- Presses a small loudspeaker on to its foam gasket, so that no sound leaks round its edge.
- Datum: the inside face of the cover that the loudspeaker lies on, at the loudspeaker's axis; heights are measured from there.
- Loudspeaker: 28 mm across. The back of its rim is a flat ring, 23.4 to 28 mm across, and must end up at height 2.4. Basket vents and solder tags further in must stay open.
- Round it stands a ring of the cover, 28.6 mm inside, 3.8 high.
- Fixing points: two bosses, 5 mm across, with tops at height 4.4, at (12.2, 12.2) and (−12.2, −12.2), for 2 × 6 screws.
- Room: the cover slides into the head with the clamp on it. A flat rail in the head lies 15.8 mm from the axis, on the +x side, and round columns of 2.3 mm radius stand at (±15.8, ±16.3). The clamp must pass them all.
- Load: the squeezed foam pushes back for years, with an assumed 10 N.
- Air round it may reach 59 °C.
- One per product, 400 a year.

A small load that never ends, in warm air, is a case of creep, so the clamp is PETG and not PLA.

The bosses stand 2 mm higher than the rim's back must end up. The clamp is therefore a flat ring, 31 mm across and 1.6 mm thick, with a rim 2 mm high on its underside. When the screws draw it down on the bosses, the rim stops at height 2.4 and sets the squeeze of the foam, however tight the screws are.

The rim is 28 mm across, 0.3 mm clear of the cover's ring all round, and the flat part passes 0.6 mm above that ring. The bore of 24.4 mm leaves a rim 1.8 mm wide, of which 1.5 mm bears on the loudspeaker's edge inside a small chamfer, and keeps vents and tags open.

Two ears, 5.4 mm wide, reach the screws. A 2 × 6 screw passes 1.6 mm of clamp and bites 4.4 mm into its boss. On the way into the head, the flat ring passes the rail with 0.3 mm to spare, and the ears pass the columns with 0.45 mm.

It is printed on its flat face with the rim up, so it needs no support.

The model, in CadQuery:

```python
"""Speaker clamp. The face under the screw heads lies on z = 0, which is height 6 in the brief; the rim that presses the basket points to -z."""

import math

import cadquery as cq

SLIDE = 0.3  # a side, where one piece moves in another
CLEAR_D = 2.4
BOSS_D = 5
SPEAKER_D = 28
SEAT_RING_T = 1.2
CLAMP_T, CLAMP_RIM_H, CLAMP_BORE = 1.6, 2, 24.4
CLAMP_SCREWS = [(12.2, 12.2), (-12.2, -12.2)]

ears_w = BOSS_D + 0.4
ears = (
    cq.Workplane("XY")
    .slot2D(math.dist(*CLAMP_SCREWS) + ears_w, ears_w, 45)
    .extrude(-CLAMP_T)
)
rim = (
    cq.Workplane("XY")
    .workplane(offset=-CLAMP_T)
    .circle(SPEAKER_D / 2)
    .extrude(-CLAMP_RIM_H)
    .faces("<Z")
    .edges()
    .chamfer(SLIDE)
)

clamp = (
    cq.Workplane("XY")
    .circle(SPEAKER_D / 2 + SLIDE + SEAT_RING_T)
    .extrude(-CLAMP_T)
    .union(ears)
    .union(rim)
    .pushPoints([(0, 0)])
    .hole(CLAMP_BORE)
    .pushPoints(CLAMP_SCREWS)
    .hole(CLEAR_D)
)

result = clamp
```
